- Closes the end of a square tube on a robot's pedestal and carries every plug-in connection between robot and cabinet.
- Datum: the tube's axis. The tube is 120 mm square outside and 112 inside, and is steel.
- Two connector sockets, centred 35 mm either side of the axis. Each has a flange of 43 by 93 mm, four M4 screws on 32 by 83, and an insert of 33 by 62 that passes through to the cables.
- One G1/4 air fitting on the axis, with a 19 mm hexagon.
- Loads: plugs pulled by hand, and a hose that may be tripped over.
- Indoors, dusty. Nobody can reach behind the plate once it is on.
- 150 a year.

Nobody can hold a nut behind this plate, so every fixing needs its thread in the plate itself. I take 5 mm S235, laser-cut and tapped: that gives seven turns of M4 and nearly four of G1/4, and it welds to the steel tube.

The plate is 130 mm square with 10 mm corners. It stands 5 mm past the tube all round, which leaves a ledge for a fillet weld outside, clear of the sockets.

Each socket gets an opening of 35 by 65 mm, 2 and 3 mm larger than its insert. Between the openings, 11 mm of plate remains on each side of the air thread. The fitting's hexagon is 22 mm across its corners and the socket flanges are 27 mm apart, so it turns freely between them.

The model, in CadQuery:

```python
"""Connector plate."""

import cadquery as cq

BOTH = (1, -1)  # the two sides of a middle line
G14 = 13.157


def corners(dx, dy, about=(0, 0)):
    """The four corners of a hole pattern dx by dy."""
    return [(about[0] + i * dx / 2, about[1] + j * dy / 2) for i in BOTH for j in BOTH]


PANEL_SIDE, PANEL_T = 130, 5
SOCKETS, SOCKET_HOLES, SOCKET_CUT = (-35, 35), (32, 83), (35, 65)  # Han 10B bulkhead housing

plate = cq.Workplane("XY").rect(PANEL_SIDE, PANEL_SIDE).extrude(PANEL_T).edges("|Z").fillet(10)

for x in SOCKETS:
    socket = (
        cq.Workplane("XY", origin=(x, 0, 0))
        .rect(*SOCKET_CUT)
        .extrude(PANEL_T)
        .edges("|Z")
        .fillet(3)
    )
    screws = (
        cq.Workplane("XY")
        .pushPoints(corners(*SOCKET_HOLES, (x, 0)))
        .circle(4 / 2)
        .extrude(PANEL_T)
    )
    plate = plate.cut(socket).cut(screws)

result = plate.cut(cq.Workplane("XY").circle(G14 / 2).extrude(PANEL_T))
```
